- Driven half of a small robot arm. Datum: the shoulder's axis is z, the elbow lies at x 55.
- Servo horn: face at z 1.5, 3.5 mm thick, tapering from 12 mm round at x 0 to 7 mm round at x 24. M3 screws enter at both places from +z.
- Elbow: two ball bearings, 12 mm outside, 3.5 mm wide, with 13.6 × 0.8 mm flanges at the outer ends; the pair spans z −0.8 to 6.2.
- The upper link's face is at z −0.5. It has a groove round the elbow, radius 6.8 to 8.8, 2.1 mm deep. The elbow must halt at 26° and 195° between the links; the groove's ends then stand at −94° and −124° from +x.
- A fixed stop meets this link's edge 8.5 mm from the centreline, at x 40 to 46, z 0.5 to 2.5.
- At motor stall: 0.9 N m at the shoulder, so 16 N across the elbow and, with the elbow 15° from straight, 61 N along the link.
- Housing wall at z 10. Make 1,500 a year.

Glass-filled nylon is stiff and light, and moulding gives the ribs at 1,500 a year. The link is 17 mm wide, as the fixed stop asks. Triangular pockets 3 mm deep leave a skin of at least 1.9 mm. Just past the horn, loads in the link's plane give that skin 508 N mm / 91 mm³ + 61 N / 32 mm² = 7.5 MPa; sideways bending is to be tested. The nylon shrinks onto the mould's cores, and upright sides would drag on them. So all sides have 1° of draft, except the bearing seat's, which is reamed; the 1 mm ribs grow to 1.1 mm at the root.

The horn sinks 1.5 mm into a pocket of its own outline, so torque doesn't rest on the two screws alone. The draft narrows the play round it from 0.15 mm at the mouth to 0.12 mm at the floor. Their heads are counterbored, with 2.5 mm of nylon under them.

The bearing seat is reamed to 11.94 mm for a press fit. It is 5.2 mm long, while the flanges stand 5.4 mm apart: the outer rings meet each other, and clamping the inner rings can't load the balls.

A lug 30° long and 2.3 mm high runs in the upper link's groove and stops the elbow at both ends. Its draft lets the elbow turn less than 0.1° past 26° and 195°.

The model, in FreeCAD:

```python
"""Lower link."""

import math
import FreeCAD as App
import Part
from FreeCAD import Vector


def sin(angle):
    return math.sin(math.radians(angle))


def cos(angle):
    return math.cos(math.radians(angle))


def tan(angle):
    return math.tan(math.radians(angle))


def polar(r, angle):
    return r * cos(angle), r * sin(angle)


LINK = 55
CLEAR_D = 3.3
DRAFT = 1
HORN_REACH = 24
HORN_HUB_D = 12
HORN_TIP_D = 7
HORN_SUNK = 1.5
LINK_W, RIM, RIB, RIB_PITCH, RIB_START = 17, 1.3, 1, 9.8, 10.5
LOWER_SIDE = 4.9
LOWER_RIDGE = 6
LOWER_POCKET = 3
SPINE_H = 0.6
LUG_R, LUG_H, LUG_FROM, LUG_SPAN = 7.1, 2.3, -124, 30  # the elbow's stop, on the rim of the lower link's hub: inner radius, height, angles
BEARING_D = 12
BEARING_W = 3.5
FLANGE_D = 13.6
FLANGE_T = 0.8
HUB_L, HUB_SHORT = 2 * (BEARING_W - FLANGE_T), 0.2  # the hub is short, so that the outer rings meet and clamping the inner rings can't load the balls
HUB_BORE, HUB_LEAD = BEARING_D - 0.06, 0.4  # reamed; the flanges keep the pair in from both sides


def outline(*points):
    """A face through corners (x, y, z)."""
    corners = [Vector(*p) for p in points]
    return Part.Face(Part.makePolygon(corners + corners[:1]))


def turned(*points):
    """A profile of (r, z), revolved about z."""
    return outline(*[(r, 0, z) for r, z in points]).revolve(Vector(0, 0, 0), Vector(0, 0, 1), 360)


def drafted(plan, height, draft=DRAFT):
    """A solid from z = 0 up, with drafted sides. plan(more) is its outline, grown by more."""
    top = plan(-height * tan(draft)).translated(Vector(0, 0, height))
    return Part.makeLoft([plan(0), top], True, True)


def slot(x0, r0, x1, r1):
    """The outline around two circles on the x axis."""
    lean = math.degrees(math.acos((r0 - r1) / (x1 - x0)))
    (u0, v0), (u1, v1) = polar(r0, lean), polar(r1, lean)
    a, b = Vector(x0 + u0, v0, 0), Vector(x0 + u0, -v0, 0)
    c, d = Vector(x1 + u1, -v1, 0), Vector(x1 + u1, v1, 0)
    return Part.Wire([
        Part.Arc(a, Vector(x0 - r0, 0, 0), b).toShape(),
        Part.LineSegment(b, c).toShape(),
        Part.Arc(c, Vector(x1 + r1, 0, 0), d).toShape(),
        Part.LineSegment(d, a).toShape(),
    ])


def stop_lug():
    """The elbow's stop, about the bearings' axis. All four sides are drafted toward its tip."""
    lean = LUG_H * tan(DRAFT)
    lug = turned((LUG_R, 0), (LINK_W / 2, 0), (LINK_W / 2 - lean, -LUG_H), (LUG_R + lean, -LUG_H))
    for inward in (LUG_FROM + 90, LUG_FROM + LUG_SPAN - 90):
        normal = Vector(*polar(cos(DRAFT), inward), sin(DRAFT))
        half = Part.makeBox(40, 40, 20, Vector(-20, -20, 0))
        half.Placement = App.Placement(Vector(0, 0, 0), App.Rotation(Vector(0, 0, 1), normal))
        lug = lug.common(half)
    return lug


def along_u(section, u0, u1):
    """A prism along x with this section in (y, z)."""
    return outline(*[(u0, y, z) for y, z in section]).extrude(Vector(u1 - u0, 0, 0))


def roof(side, ridge):
    """Keeps a link's smooth face, which rises to a ridge."""
    fall = (ridge - side) / (LINK_W / 2)
    return along_u([(-12, -5), (12, -5), (12, ridge - 12 * fall), (0.4, ridge), (-0.4, ridge), (-12, ridge - 12 * fall)], -20, 80)


def triangle(x, y, inner, angle):
    """A regular triangle about (x, y), with this inner radius and a corner at this angle."""
    corners = [Vector(x, y, 0) + Vector(*polar(2 * inner, angle + turn), 0) for turn in (0, 120, 240)]
    return Part.makePolygon(corners + corners[:1])


def lattice(field, start, step):
    """The triangular pockets that fall within the field."""
    rise = RIB_PITCH * sin(60)
    inner = rise / 3 - RIB / 2
    pockets = []
    for k in range(-1, 6):
        for side in (-1, 1):
            for x, y, angle in (
                (start + step * k * RIB_PITCH, side * rise * 2 / 3, -90 * side),
                (start + step * (k + 0.5) * RIB_PITCH, side * rise / 3, 90 * side),
            ):
                pocket = drafted(lambda more: triangle(x, y, inner + more, angle), LOWER_POCKET)
                pockets += pocket.common(field).Solids
    mouths = [min(p.Faces, key=lambda f: f.CenterOfMass.z) for p in pockets]
    return [p for p, f in zip(pockets, mouths) if f.Area / f.OuterWire.Length > 0.33]


def horn_plan(more):
    return slot(0, HORN_HUB_D / 2 + more, HORN_REACH, HORN_TIP_D / 2 + more)


def spine_plan(more):
    x0, x1, y = HORN_REACH - more, LINK + more, RIB / 2 + more
    return Part.makePolygon([Vector(x0, -y, 0), Vector(x1, -y, 0), Vector(x1, y, 0), Vector(x0, y, 0), Vector(x0, -y, 0)])


def make_lower_link():
    # the pockets' walls are drafted, so the field narrows upward
    r = LINK_W / 2 - RIM
    field = drafted(lambda more: slot(0, r + more, LINK, r + more), LOWER_POCKET)
    field = field.cut(drafted(lambda more: horn_plan(0.15 + RIM + more), LOWER_POCKET, -DRAFT))
    r = LINK_W / 2 - 0.3
    field = field.cut(Part.makeCone(r, r + LOWER_POCKET * tan(DRAFT), LOWER_POCKET, Vector(LINK, 0, 0)))

    link = drafted(lambda more: slot(0, LINK_W / 2 + more, LINK, LINK_W / 2 + more), LOWER_RIDGE + 1)
    link = link.common(roof(LOWER_SIDE, LOWER_RIDGE))

    # the spine, between horn screw and bearing
    spine = drafted(spine_plan, LOWER_RIDGE - LOWER_SIDE + SPINE_H)
    link = link.fuse(spine.translated(Vector(0, 0, LOWER_SIDE))).removeSplitter()

    for pocket in lattice(field, LINK - RIB_START, -1):
        link = link.cut(pocket)
    link = link.cut(drafted(lambda more: horn_plan(0.15 + more), HORN_SUNK))

    # cored out under the horn
    link = link.cut(drafted(lambda more: slot(7.5, 2.5 + more, HORN_REACH - 7.5, 2.5 + more), LOWER_POCKET))

    # the screws' holes and counterbores, drafted to widen upward
    seat, top = LOWER_RIDGE - 2, LOWER_RIDGE + 1
    screw = turned((0, 0), (CLEAR_D / 2, 0), (CLEAR_D / 2 + seat * tan(DRAFT), seat), (3.1, seat),
                   (3.1 + (top - seat) * tan(DRAFT), top), (0, top))
    for x in (0, HORN_REACH):
        link = link.cut(screw.translated(Vector(x, 0, 0)))

    # the bearings' seat, with a lead-in and a face for the flange at each end
    r, face = HUB_BORE / 2, HUB_L - HUB_SHORT
    bearings = turned((0, 0), (r + HUB_LEAD, 0), (r, HUB_LEAD), (r, face - HUB_LEAD), (r + HUB_LEAD, face), (FLANGE_D / 2 + 0.2, face),
                      (FLANGE_D / 2 + 1.5, LOWER_RIDGE + 1), (0, LOWER_RIDGE + 1))
    link = link.cut(bearings.translated(Vector(LINK, 0, 0)))

    return link.fuse(stop_lug().translated(Vector(LINK, 0, 0))).removeSplitter()


result = make_lower_link()
Part.show(result)
```
